A cable chain lies in a steel trough. Beyond its fixed end there is no lower run to carry the upper one, so it needs something to slide on, level with the lower run. That is this part; a row of eight does it, 320 a year.

The chain is 56 mm wide and 25 mm high, with links 50 mm long, in glass-filled nylon. The trough is 60 mm wide inside, with a 2 mm floor. The parts follow each other at 256 mm centres. The first begins 121 mm beyond the chain's fixed end, as the cables come in between. Each is held from below by two 4.8 x 13 tapping screws, 70 mm either side of its middle. The chain passes some 600 times a day, dry, with only its own weight and a few cables on it. The room may vary by 20 °C.

The chain runs dry and light, so I want a plastic that slides well without grease. Acetal bar does, and it only needs sawing, drilling and a chamfer at each end. A mould would not pay for a plain block.

The section is that of the chain itself, 56 x 25 mm. The chain then stays level as it leaves its own lower run, and is carried over its full width. The trough's walls keep 2 mm of play on each side.

Each bar is 252 mm long, so 4 mm stay free between neighbours. Acetal grows about 0.5 mm over this length in 20 °C, so the bars never push each other up. The gap is far shorter than a 50 mm link, even at the top, where the chamfers widen it to 8 mm, and the chain passes over it. Before the first bar, though, the chain carries itself over 123 mm, chamfer included, which is more than two links, and one degree of play in a joint lowers a link's end by 0.9 mm. On a square end such a link could catch, as it could on a bar slightly higher than its neighbour. The upper edge at each end therefore has a chamfer of 2 mm at 45°, more than twice as deep as that drop, and the link slides up it.

The two pilot holes are 3.8 mm wide and 14 mm deep. The screws enter 11 mm and do not touch the bottom, and the sliding face stays whole.

The model, in build123d:

```python
"""Glide bar. As wide and high as the chain's lower run; the gaps between the bars let them grow."""

from build123d import *

UP = (0, 0, 1)
DOWN = (0, 0, -1)


def grid(xs, ys):
    return [(x, y) for x in xs for y in ys]


def about(centre, across, high):
    """The corners of a rectangular hole pattern."""
    return grid(sorted({centre[0] - across / 2, centre[0] + across / 2}), sorted({centre[1] - high / 2, centre[1] + high / 2}))


PILOT = 3.8  # for ST4.8 tapping screws
BAY = 1280
X_CHAIN = (56, 25, 55, 50)
BAR_PITCH = BAY // 5
BAR_GAP = 4
BAR_SPAN = 140
BAR_CHAMFER = 2  # leads a low link up onto the bar


def on_z(z, points):
    return [(x, y, z) for x, y in points]


def block(x0, x1, y0, y1, z0, z1, mode=Mode.ADD):
    with Locations((x0, y0, z0)):
        Box(x1 - x0, y1 - y0, z1 - z0, align=Align.MIN, mode=mode)


def boss(d, length, points, way=UP, mode=Mode.ADD):
    with Locations(*[Plane(p, z_dir=way) for p in points]):
        Cylinder(d / 2, length, align=(Align.CENTER, Align.CENTER, Align.MIN), mode=mode)


def drill(d, depth, points, way=DOWN):
    boss(d, depth, points, way, Mode.SUBTRACT)


wide, high = X_CHAIN[:2]
with BuildPart() as bar:
    block((BAR_GAP - BAR_PITCH) / 2, (BAR_PITCH - BAR_GAP) / 2, -wide / 2, wide / 2, 0, high)
    chamfer(bar.faces().sort_by(Axis.Z)[-1].edges().filter_by(Axis.Y), BAR_CHAMFER)
    drill(PILOT, 14, on_z(0, about((0, 0), BAR_SPAN, 0)), UP)

result = bar.part
```
